In a two-handed bolt cutter, two jaws rock on two parallel bolts. The cut tries to force these bolts apart. This part ties them together, one on each side of the jaws.

- Bolt shanks: 15.96 mm diameter, 56 mm apart. Play on each under 0.1 mm.
- Pull between the bolts: 43 kN on each part in the largest cut, repeated.
- The bar being cut lies in front of the bolts. The part may reach no more than 23 mm ahead of the line through them.
- The jaws slide on its inner face, which must be flat.
- Bolt heads and washers up to 24.3 mm across bear on its outer face.
- Rain and mud, with occasional oiling.
- 20,000 a year, at low cost.

This is a tension link with two holes, so a flat plate does the job. At 20,000 a year it is blanked and pierced in one die from 42CrMo4 plate, already tempered to about 30 HRC. No heat treatment follows that could warp the sliding face.

It is 8 mm thick and 41 mm wide. Across a hole 25 mm of width remains: 43,000 / (25 × 8) = 215 N/mm², which leaves room for the peaks at the hole's edge.

The front edge is 20.5 mm ahead of the bolts, inside the 23 mm allowed. Each hole keeps 12.5 mm of steel to the sides and to the end, about one and a half thicknesses, so piercing doesn't bulge the rim. That makes the plate 97 mm long. The ends are shallow arcs and the corners have a 2 mm radius.

Both holes are reamed to 16 mm, for 0.04 mm of play. Blackening and oil hold off rust without adding thickness.

CAD program (CadQuery, mm):

```python
"""Strap."""

import cadquery as cq

JAW_BOLT_Y = 28
STRAP_L, STRAP_W, STRAP_END_R, STRAP_CORNER_R = 97, 41, 42, 2
STRAP_T = 8
JAW_HOLE = 16

strap = (
    cq.Workplane("XY")
    .slot2D(STRAP_L, 2 * STRAP_END_R, 90)
    .extrude(STRAP_T)
    .intersect(
        cq.Workplane("XY").box(STRAP_W, 2 * STRAP_L, STRAP_T, centered=(True, True, False))
    )
    .edges("|Z")
    .fillet(STRAP_CORNER_R)
    .faces(">Z")
    .workplane(origin=(0, 0, STRAP_T))
    .pushPoints([(0, JAW_BOLT_Y), (0, -JAW_BOLT_Y)])
    .hole(JAW_HOLE)
)

result = strap
```
